In a kitchen scale, this piece carries the thin steel pan and passes its load to a post. Depths run down from the pan's underside, on the post's axis.

- Pan: 139 mm square inside, 5 mm corners, skirt 7.5 mm deep inside.
- Post: steel, its tip at depth 3.5, tapering from 7.5 mm across at 4 to 10.5 at 16, then straight down to a bracket at 22.5.
- Four 3 mm pins stand on the bracket, 7 mm from the axis, on the pan's diagonals, up to depth 17.5. They must keep the pan from swivelling; lifted, it should turn.
- The seat's height may scatter by 0.9 mm each way.
- Fixed housing: deck at 12.5; round the post a collar, 20 mm inside and 24 outside, up to 9.5. No contact in use, but a 50 N lean on the pan's edge should end on the deck. Spills must not run into the collar.
- 50,000 a year.

The taper alone should set the height, so everything else in the hub stays clear of post, pins and bracket. The socket repeats the post's 1:4 cone. The hub ends 1.5 mm above the bracket, and its notches end 1.5 mm above the pins, which leaves 0.6 mm at the worst scatter. The pins reach 3.5 mm, at worst 2.6, into notches 3.2 mm wide.

I mould it in ABS: a 138.2 mm square tray, 2 mm thick and 7 mm deep, with ribs running from the hub to the sides and corners. Ribs as thick as the top may leave sink marks, but the pan hides them. The hub is 15.4 mm across, over 2 mm clear of the collar's bore.

Two rings hang 9.5 mm deep, 3 mm above the deck. The inner one, 30 mm across, drips outside the collar. The outer, 120 mm across, lands on the deck when someone leans on the pan.

The part in FreeCAD (millimetres):

```python
"""Carrier."""

import FreeCAD as App
import Part
from FreeCAD import Vector
import math

DRAFT = 1
PAN = 140
PAN_TOP = 65
PAN_R = 5.5
PAN_EDGE_R = 2.5
PAN_T = 0.5
CARRIER, CARRIER_T, CARRIER_H, HUB_D, SPOKE_T = PAN - 2 * PAN_T - 0.8, 2, 7, 15.4, 2
RING_D, RIM_D, RING_H = 30, 120, 9.5  # a drip ring round the collar, and a ring that lands on the deck under a hand
PLATE_Z = 16
PLATE_T = 2
SEAT_H = 2.5
BAR_H = 16
BAR_Z = PLATE_Z + PLATE_T + SEAT_H + BAR_H / 2
ARM_T = 3
ARM_Z = BAR_Z + BAR_H / 2 + SEAT_H
POST_Z, POST_D, POST_TIP, POST_H, CONE_H = ARM_Z + ARM_T, 10.5, 7.5, 18.5, 12  # a 1:4 taper; the tip stays 1.5 under the socket's floor
HUB_GAP = 1.5  # under the carrier's hub: its height on the taper scatters by 0.9 each way
INDEX_D = 3
INDEX_L = 8
INDEX_PLAY = 0.1
INDEX_H = INDEX_L - ARM_T
TAPER = math.tan(math.radians(DRAFT))
AXIS = Vector(0, 0, 1)


def rounded_square(side, radius, z):
    flat = side / 2 - radius
    line = Part.makeLine(Vector(side / 2, -flat, z), Vector(side / 2, flat, z))
    arc = Part.makeCircle(radius, Vector(flat, flat, z), AXIS, 0, 90)
    return Part.Wire([edge.rotated(Vector(), AXIS, angle) for angle in range(0, 360, 90) for edge in (line, arc)])


def drafted_block(side, radius, height, edge_r):
    """Stands on the carrier's lower edge, narrows upwards and is rounded round its top."""
    inset = height * TAPER
    bottom = rounded_square(side, radius, -CARRIER_H)
    top = rounded_square(side - 2 * inset, radius - inset, height - CARRIER_H)
    block = Part.makeLoft([bottom, top], True, True)
    top_face = max(block.Faces, key=lambda face: face.CenterOfMass.z)
    return block.makeFillet(edge_r, top_face.Edges)


def drafted_bar(length, width, z, height, draft, angle):
    """Hangs down from z, centred on the axis; a positive draft narrows it downwards."""
    x, y = -length / 2, width / 2
    y_low = y - height * math.tan(math.radians(draft))
    profile = Part.makePolygon([
        Vector(x, -y, z),
        Vector(x, -y_low, z - height),
        Vector(x, y_low, z - height),
        Vector(x, y, z),
        Vector(x, -y, z),
    ])
    return Part.Face(profile).extrude(Vector(length, 0, 0)).rotated(Vector(), AXIS, angle)


def turned(points):
    profile = Part.makePolygon([Vector(r, 0, z) for r, z in points + points[:1]])
    return Part.Face(profile).revolve(Vector(), AXIS, 360)


corner, tip = PAN_R - PAN_T, POST_Z + POST_H - (PAN_TOP - PAN_T)
end = tip - POST_H + HUB_GAP
carrier = drafted_block(CARRIER, corner, CARRIER_H, PAN_EDGE_R)
cavity = drafted_block(CARRIER - 2 * CARRIER_T, corner - CARRIER_T, CARRIER_H - CARRIER_T, CARRIER_T / 4)
carrier = carrier.cut(cavity)

for angle in range(0, 180, 45):  # ribs
    length = (CARRIER - 2 * corner) * (math.sqrt(2) if angle % 90 else 1) + 2 * corner - CARRIER_T
    carrier = carrier.fuse(drafted_bar(length, SPOKE_T, -CARRIER_T, CARRIER_H - CARRIER_T, DRAFT / 2, angle))

hub = Part.makeCone((HUB_D + end * TAPER) / 2, HUB_D / 2, -end - CARRIER_T, Vector(0, 0, end))
carrier = carrier.fuse(hub)

for diameter in (RING_D, RIM_D):
    r = diameter / 2
    carrier = carrier.fuse(
        turned([(r, -CARRIER_T), (r + 0.15, -RING_H), (r + 1.3, -RING_H), (r + 1.45, -CARRIER_T)])
    )

socket = turned([  # taper socket for the post
    (0, end),
    (POST_D / 2 + 0.35, end),
    (POST_D / 2 + 0.25, tip - CONE_H - 2),
    (POST_TIP / 2, tip),
    (POST_TIP / 2 - 0.1, -CARRIER_T),
    (0, -CARRIER_T),
])
carrier = carrier.cut(socket)

for angle in (45, -45):  # notches for the bracket's pegs, which stay HUB_GAP under their roofs
    carrier = carrier.cut(
        drafted_bar(HUB_D, INDEX_D + 2 * INDEX_PLAY, end + INDEX_H, INDEX_H, -DRAFT / 2, angle)
    )

result = carrier.removeSplitter()
Part.show(result)
```
